At the top of a stacker's fixed mast, two channel rails must be held parallel; with x from the truck's centre and y toward the forks, their backs stand at x ±315 from y 495 to 625. When the lift is up, a roller presses each rail toward the forks with 21 kN, 36 inboard of its back and just below this part, while the moving mast passes through: its middle starts at y 418, its chains and sheaves at y 394 from x ±158 to ±210, and its rod heads, rounded 25, at y 409 out to x ±308. Two 30 x 40 posts centred at (±138, 392) end underneath with cables inside, a sensor head's bracket is held on top by M8 at (±40, 360) and (±100, 360), M16 eye bolts are needed for hoisting, and the yearly number is 200.

The moving mast needs the space between the rails, so the tie wraps round them from the drive end as a U. It is 25 mm S355, plasma-cut, with holes and threads made in a jig, and is welded along 105 of each rail's back.

The roller pulls 36 + 15 = 51 inboard of each arm's middle. An arm 30 x 25 that took all of it would see 21,000 x 51 / 3750 + 21,000 / 750 = 314 MPa, still below the 345 yield of S355 at this thickness. The inside corners at the arms are rounded 35. The two where the crossbar steps back are left as the torch cuts them: the bar is 53 deep there and would see 21,000 x 51 / 11,700 = 92 MPa.

The crossbar's rear edge is at y 388, 6 clear of the chains. Between x ±152 it steps back to 414 to cover the posts, all but the last 1 of their outer sides, and still clears the moving middle by 4.

Holes of 12 let the cables down into the posts. The bracket gets two M8 threads and two through holes. The eye bolts' M16 threads sit at x ±292, near the rails.

CAD program (build123d, mm):

```python
"""Top tie."""

from functools import cache
from build123d import *

OUTER_X = 315
TIE_HALF = 345
TIE_FRONT = 335
TIE_CORNER = 70
TIE_END = 600
TIE_BAR = 388
TOP_TIE_T = 25
HOIST_SCREWS_AT = [(-292, 364), (292, 364)]
POST_X = 138
POST_Y = 392
POST_W = 30
POST_D = 40
POST_HOLE_Y = 382
HEAD_SCREWS_AT = [(-40, 360), (40, 360)]
HEAD_BOLTS_AT = [(-100, 360), (100, 360)]
SIDES = (-1, 1)
CUT = Mode.SUBTRACT


def mirrored(*half):
    """Corners on the right, from front to rear, and the same on the left."""
    return [*half, *[(-x, *rest) for x, *rest in reversed(half) if x]]


def outline(*corners):
    """A polygon; a third number rounds that corner, or chamfers it if negative."""
    with BuildSketch() as shape:
        Polygon(*[c[:2] for c in corners], align=None)
        for x, y, size in (c for c in corners if len(c) > 2 and c[2]):
            corner = shape.vertices().sort_by_distance((x, y, 0))[0]
            fillet(corner, size) if size > 0 else chamfer(corner, -size)
    return shape.sketch


def holes(d, *spots):
    with Locations(*spots):
        Circle(d / 2, mode=CUT)


def tie_outline(front, corner, *inside):
    """A tie that wraps round the outer rails from the drive end."""
    return outline(*mirrored((TIE_HALF, front, corner), (TIE_HALF, TIE_END, -18), (OUTER_X, TIE_END), *inside))


@cache
def make_top_tie():
    outer, back = POST_X + POST_W / 2 - 1, POST_Y + POST_D / 2 + 2
    with BuildPart() as tie:
        with BuildSketch():
            add(tie_outline(TIE_FRONT, TIE_CORNER, (OUTER_X, TIE_BAR, 35), (outer, TIE_BAR), (outer, back)))
            holes(12, *[(s * POST_X, POST_HOLE_Y) for s in SIDES])
            holes(8, *HEAD_SCREWS_AT)
            holes(9, *HEAD_BOLTS_AT)
            holes(16, *HOIST_SCREWS_AT)  # threads for eye bolts, closed by screws
        extrude(amount=TOP_TIE_T)
    return tie.part


result = make_top_tie()
```
